- Job: first gear of the drive that sweeps a table fan's head, and the outer half of its overload clutch.
- Worm: single start, right-hand, module 0.8, pitch diameter 6.4 mm, 1,300 rpm; its axis is 21.2 mm from the wheel's. Heights below are from the worm's axis.
- Spindle through the wheel: a 14 mm barrel from 0 to 7 mm, and a shank of up to 10.3 mm below. It lifts 7 mm out of the drive and drops back while the wheel turns.
- Two 4 mm balls in the barrel, centred at 3.3 mm, are pressed outward with about 10 N each. They must drive the spindle, and slip before it sees more than 0.16 N m.
- The wheel stands on a seat at −7 mm, under a lid at 6.5 mm.
- Greased, shut in; 100,000 a year.

The centre distance leaves an 18 mm pitch radius, which at module 0.8 is 45 teeth. The wheel is moulded in acetal, which runs well on a steel worm. At 0.16 N m the teeth carry only 0.16 / 0.018 = 9 N, so a 5 mm face is ample.

The teeth are straight, so the wheel leaves the mould without turning. They are 0.15 mm thin to make room for the worm's 7 degree lead angle.

The clutch bore is a hexagon, 14.3 mm across flats. The balls rest in its corners, 5.9 mm from the axis, and meet the flats at 30 degrees. Without friction they would slip at 2 × 10 × tan 30° × 5.9 = 68 N mm. Friction raises this; I estimate 0.1 N m greased and 0.16 N m dry, to be tested.

A cone at the mouth leads the balls back in as the spindle drops. The hub ends 0.4 mm under the lid, and the web is 2.4 mm thick.

CAD program (CadQuery, mm):

```python
"""Worm wheel. Its teeth are straight, so that it leaves the mould; the backlash takes up the worm's lead angle of 7 degrees."""

from math import acos, cos, pi, radians, sin, tan
import cadquery as cq

WALL, PLAY = 2.4, 0.2  # moulded walls; running fits, on the diameter
MODULE = 0.8
WHEEL_TEETH = 45
BACKLASH = 0.15
CASE_TOP = 6.5
WHEEL_W = 5
WHEEL_HUB_Z = -7
BARREL_D = 14
SHANK_D = 10
BALL_Z = 3.3
CLUTCH_FLATS = 14.3
CLUTCH_SIDES = 6


def post(d, z0, z1, draft=0.0):
    """A round boss, pin or hole, d across at z0, that narrows by the draft toward z1."""
    height = abs(z1 - z0)
    end = d / 2 - height * tan(radians(draft))
    return (
        cq.Workplane("XZ")
        .polyline([(0, z0), (d / 2, z0), (end, z1), (0, z1)])
        .close()
        .revolve(360, (0, 0, 0), (0, 1, 0))
    )


def gear(teeth, thin=BACKLASH):
    """An involute outline of 20 degrees, with a tooth on the x axis."""
    pitch, angle = MODULE * teeth / 2, radians(20)
    base, root, tip = pitch * cos(angle), pitch - 1.25 * MODULE, pitch + MODULE

    def polar(r, a):
        return r * cos(a), r * sin(a)

    def flank(r, side, turn):
        roll = acos(min(base / r, 1))
        half = (MODULE * pi / 2 - thin) / (2 * pitch) + tan(angle) - angle - tan(roll) + roll
        return polar(r, turn + side * half)

    middle = (root + tip) / 2
    step = 2 * pi / teeth
    outline = cq.Workplane("XY").moveTo(*flank(root, -1, 0))
    for i in range(teeth):
        turn = i * step
        outline = (
            outline.threePointArc(flank(middle, -1, turn), flank(tip, -1, turn))
            .lineTo(*flank(tip, 1, turn))
            .threePointArc(flank(middle, 1, turn), flank(root, 1, turn))
            .threePointArc(polar(root, turn + step / 2), flank(root, -1, (i + 1) % teeth * step))
        )
    return outline.close()


wheel = gear(WHEEL_TEETH).extrude(WHEEL_W / 2, both=True)
for side in (-1, 1):
    wheel = wheel.cut(post(MODULE * (WHEEL_TEETH - 8), side * WHEEL_W / 2, side * WALL / 2, 5))
wheel = (
    wheel.union(post(BARREL_D + 6.8, -WALL, CASE_TOP - 2 * PLAY, 0.7))
    .union(post(SHANK_D + 5.4, 0, WHEEL_HUB_Z, 1))
    .cut(post(SHANK_D + 3 * PLAY, WHEEL_HUB_Z, 0))
)

# the flats meet the balls at 30 degrees, so that an overload rides over them
clutch = (
    cq.Workplane("XY")
    .polygon(CLUTCH_SIDES, CLUTCH_FLATS / cos(pi / CLUTCH_SIDES))
    .extrude(CASE_TOP)
)
wheel = wheel.cut(clutch)
wheel = wheel.cut(post(CLUTCH_FLATS + 3, CASE_TOP, BALL_Z, 30))  # leads the balls in

result = wheel
```
